The upright wall of a dust separator's tank stands between a cone and a lid. Measure heights from the lower edge of the cone's collar, which is 362 mm across outside and 14 mm high, and angles from the front toward the right. An 8 mm round-bar hoop, 373 mm in mean diameter and centred at 427.5 mm, surrounds the top and carries the lid's gasket. A 63 mm inlet duct meets the wall obliquely at height 136, between 36° and 63°; its flange has M6 bolts at 24.5° and 69.5°, 41 mm above and below. Latches at 0°, 120° and 240° each take M4 screws at 374 and 386 mm. Two side brackets, centred at 208 mm, carry 45 kg. Inside, suction reaches 240 mbar, with abrasive dust. The maker needs 2,000 a year.

Outside pressure tries to buckle this wall. In 1.5 mm DC01, 365 mm across and 428.5 mm high, a plain cylinder holds to about 0.5 N/mm², against 0.024 in work. That margin covers the inlet's opening.

The 362 mm bore fits the cone's collar, which makes a lap for welding. The top edge ends 1 mm above the hoop's centre, so 3 mm below its crown: the gasket seals on the round bar, not on the cut edge. Its centring lip, 362 mm across, still rubs past that edge into the bore, so the edge's inner corner is deburred before coating.

The inlet window spans 29° and 68 mm, just more than the duct's footprint, with 20 mm corner radii. Its bolts have 6.6 mm holes and the latches' screws 4.5 mm.

All openings are laser-cut in the flat. The sheet is then rolled and seam welded at the back, away from every hole. It is powder coated after the rest is welded on.

CAD program (CadQuery, mm):

```python
"""Tank shell."""

from math import cos, radians, sin, tan
import cadquery as cq

SKIN = 1.5
CLEAR = {4: 4.5, 5: 5.5, 6: 6.6, 8: 9, 12: 13}  # clearance holes
TANK_R = 182.5
TANK_Z = 685
RIM_Z = 1112.5
LATCH_ANGLES, LATCH_Z, LATCH_SCREWS = (0, 120, 240), 1082, (-11, -23)
INLET_Z = 821
SADDLE_BOLTS = [(a, z) for a in (24.5, 69.5) for z in (-41, 41)]
WINDOW_ANGLE = 49
WINDOW_ARC = 29
WINDOW_H = 68
WINDOW_CORNER = 20


def radial(angle, r, z):
    """On a round wall: z points outward, y up."""
    a = radians(angle)
    return cq.Workplane(
        cq.Plane(
            origin=(r * sin(a), -r * cos(a), z),
            xDir=(cos(a), sin(a), 0),
            normal=(sin(a), -cos(a), 0),
        )
    )


def drill(body, d, places, depth=20):
    """Holes at the places, along their z, half the depth to each side."""
    for place in places:
        body = body.cut(place.circle(d / 2).extrude(depth / 2, both=True))
    return body


def window_section(r):
    width = 2 * r * tan(radians(WINDOW_ARC / 2))
    return cq.Sketch().rect(width, WINDOW_H).vertices().fillet(WINDOW_CORNER)


def inlet_window():
    """What is cut from the tank's wall behind the inlet; its sides are square to the wall."""
    inner, outer = 165, 195
    return (
        radial(WINDOW_ANGLE, inner, INLET_Z - TANK_Z)
        .placeSketch(
            window_section(inner),
            window_section(outer).moved(cq.Location(cq.Vector(0, 0, outer - inner))),
        )
        .loft()
    )


shell = (
    cq.Workplane("XY")
    .circle(TANK_R)
    .circle(TANK_R - SKIN)
    .extrude(RIM_Z + 1 - TANK_Z)
    .cut(inlet_window())
)
shell = drill(shell, CLEAR[6], [radial(a, TANK_R, INLET_Z + z - TANK_Z) for a, z in SADDLE_BOLTS])
shell = drill(
    shell, CLEAR[4], [radial(a, TANK_R, LATCH_Z + z - TANK_Z) for a in LATCH_ANGLES for z in LATCH_SCREWS]
)

result = shell
```
